Close the back of a 2U battery module and carry its connectors; 4,000 a year, indoors, IP20. Millimetres: x from mid-width, positive to the right seen from the front; z from the case's underside.

- Case: walls inside x ±214.8, floor z 1.2, top cover z 84.6. The walls' top edges turn in under the cover as far as x ±202, and fill z 83.4 to 84.6 there. M3 screws enter through the walls at z 16.5/67.5, 16 ahead of the outside, and through the top at x 1, 8.5 ahead.
- Connectors (x,z): C14 inlet (187,58), cut-out 27.5x20; sheet F outlet (122,58), 32.5x25; M10 breaker (156,58); data jacks (38,18.5), (56,18.5), 15x16; M25 gland (-190,42); DC socket (-157,42), body 18.5x50.5, M3 screws 31 above and below.
- Fuse board: 25 ahead, fixings x -109/-15, z 11/73. Its two 51x14.3 fuses (x -68, z 40/62) pull out rearward; their lid takes M3 at (-105,42), (-19,42).
- M4 earth studs: (4,34), (172,20), (196,20).
- Battery gas needs 0.6 cm², low and high.

Every connector needs its own cut-out in one stiff wall, and the battery gas needs a way out. A turret punch makes all these openings with no special die, so the panel is punched from 1.2 mm steel DC01, bent and powder coated. Earth points stay bare.

Side ears 22 mm deep take the wall screws, and flanges 14 mm deep lie on the floor and under the top cover. The ears stand 0.2 mm clear of the walls, which leaves room for paint and bending scatter.

The fuse hatch is 72 x 48 mm. It leaves about 6 mm above and below the pair of fuses, and at least 4 mm at their ends.

Air enters through ten low slots and leaves through eleven high ones. Each is 32 x 4 mm, about 1.25 cm², so the rows give 12.5 and 13.7 cm², far above the 0.6 needed. A finger cannot pass 4 mm.

The M3 threads have collars 1.1 mm high, because 1.2 mm of sheet alone holds little more than two turns.

The part in CadQuery (millimetres):

```python
"""Rear panel. y runs rearward from the module's front, so the panel's outside is at y = DEPTH."""

import cadquery as cq

WIDTH, HEIGHT, DEPTH = 432, 85.5, 500
T, THIN = 1.21, 0.91  # 18 and 20 gauge, bent at a radius of one thickness
WALL_X, WALL_H = WIDTH / 2 - T, HEIGHT - THIN
EAR_X = WALL_X - 0.2  # a panel between the walls leaves room for the coat and the bends' scatter
EAR, EAR_Z = 22, (3 * T, WALL_H - 2 * T)
LIP, FLANGE_X = 14, 200  # flanges
COLLAR_H = {3: 1.1, 4: 1.3, 5: 1.5}  # by thread, as high as the hole's metal gives
REAR_SCREWS = [(484, 16.5), (484, 67.5)]
TOP_Y = DEPTH - 8.5
MIDDLE_X = 1
PANEL_Y = DEPTH - T
MANAGER_X = 16
PORTS_X = (22, 40)
FUSE_X = -62
FUSE_Z = 42
FUSE_HOLES = [(x, y) for x in (-47, 47) for y in (-31, 31)]
HATCH, HATCH_Z, FUSE_COVER_X = (72, 48), 51, 43
DC_X, GLAND_X, POLE, DC_SCREW = -157, -190, 16, 31
OUTLET_X, BREAKER_X, INLET_X, MAINS_Z = 122, 156, 187, 58
PANEL_STUDS = [(4, 34), (196, 20), (172, 20)]  # bond to the base, inlet, outlet


def block(x, y, z):
    """A box between the given faces."""
    return (
        cq.Workplane("XY")
        .box(x[1] - x[0], y[1] - y[0], z[1] - z[0], centered=False)
        .translate((x[0], y[0], z[0]))
    )


def holes(body, places, d):
    """Round holes through the web; places are (x, z)."""
    return body.cut(rear.pushPoints(places).circle(d / 2).extrude(T))


def slots(body, places, length, width, angle=0):
    return body.cut(rear.pushPoints(places).slot2D(length, width, angle).extrude(T))


def collars(body, face, places, d):
    """Extruded and tapped holes; each place lies on the face that the collar rises from."""
    body = body.union(face.pushPoints(places).circle((d + T) / 2).extrude(COLLAR_H[d]))
    return body.cut(face.pushPoints(places).circle(d / 2).extrude(T, both=True))


ports = [(MANAGER_X + x, 18.5, 15, 16) for x in PORTS_X]
windows = [(INLET_X, MAINS_Z, 27.5, 20),  # IEC 60320 C14
           (OUTLET_X, MAINS_Z, 32.5, 25),  # IEC 60320 sheet F
           (DC_X, FUSE_Z, POLE + 3, 3 * POLE + 3), (FUSE_X, HATCH_Z, *HATCH), *ports]

# web with side ears
ears = block((-EAR_X, EAR_X), (DEPTH - EAR, DEPTH), EAR_Z).edges("|Z and >Y").fillet(2 * T)
ears = ears.cut(
    block((T - EAR_X, EAR_X - T), (DEPTH - EAR - T, PANEL_Y), EAR_Z).edges("|Z and >Y").fillet(T)
)

# web with top and bottom flanges
flanges = (
    block((-FLANGE_X, FLANGE_X), (DEPTH - LIP, DEPTH), (T, WALL_H))
    .edges("|X and >Y").fillet(2 * T)
)
flanges = flanges.cut(
    block((-FLANGE_X, FLANGE_X), (DEPTH - LIP - T, PANEL_Y), (2 * T, WALL_H - T))
    .edges("|X and >Y").fillet(T)
)
panel = ears.union(flanges)

rear = cq.Workplane("XZ", origin=(0, DEPTH, 0))
for x, z, w, h in windows:
    panel = panel.cut(rear.moveTo(x, z).rect(w, h).extrude(T))
panel = holes(panel, [(GLAND_X, FUSE_Z)], 25.4)  # gland hole M25
panel = holes(panel, [(BREAKER_X, MAINS_Z)], 10.3)
panel = holes(panel, [(FUSE_X + x, FUSE_Z - y) for x, y in FUSE_HOLES], 4.2)
panel = holes(panel, PANEL_STUDS, 4)
panel = slots(panel, [(x, 58) for x in range(16, 100, 8)], 32, 4, 90)
panel = slots(panel, [(x, 23) for x in range(72, 148, 8)], 32, 4, 90)  # air comes in low

inside = cq.Workplane("XZ", origin=(0, PANEL_Y, 0))
left = cq.Workplane("YZ", origin=(T - EAR_X, 0, 0))
right = cq.Workplane("ZY", origin=(EAR_X - T, 0, 0))
top = cq.Workplane(cq.Plane((MIDDLE_X, TOP_Y, WALL_H - T), (1, 0, 0), (0, 0, -1)))
panel = collars(panel, inside, [(FUSE_X + s * FUSE_COVER_X, FUSE_Z) for s in (-1, 1)]
                + [(DC_X, FUSE_Z + s * DC_SCREW) for s in (-1, 1)], 3)
panel = collars(panel, left, REAR_SCREWS, 3)
panel = collars(panel, right, [(z, y) for y, z in REAR_SCREWS], 3)
panel = collars(panel, top, [(0, 0)], 3)

result = panel
```
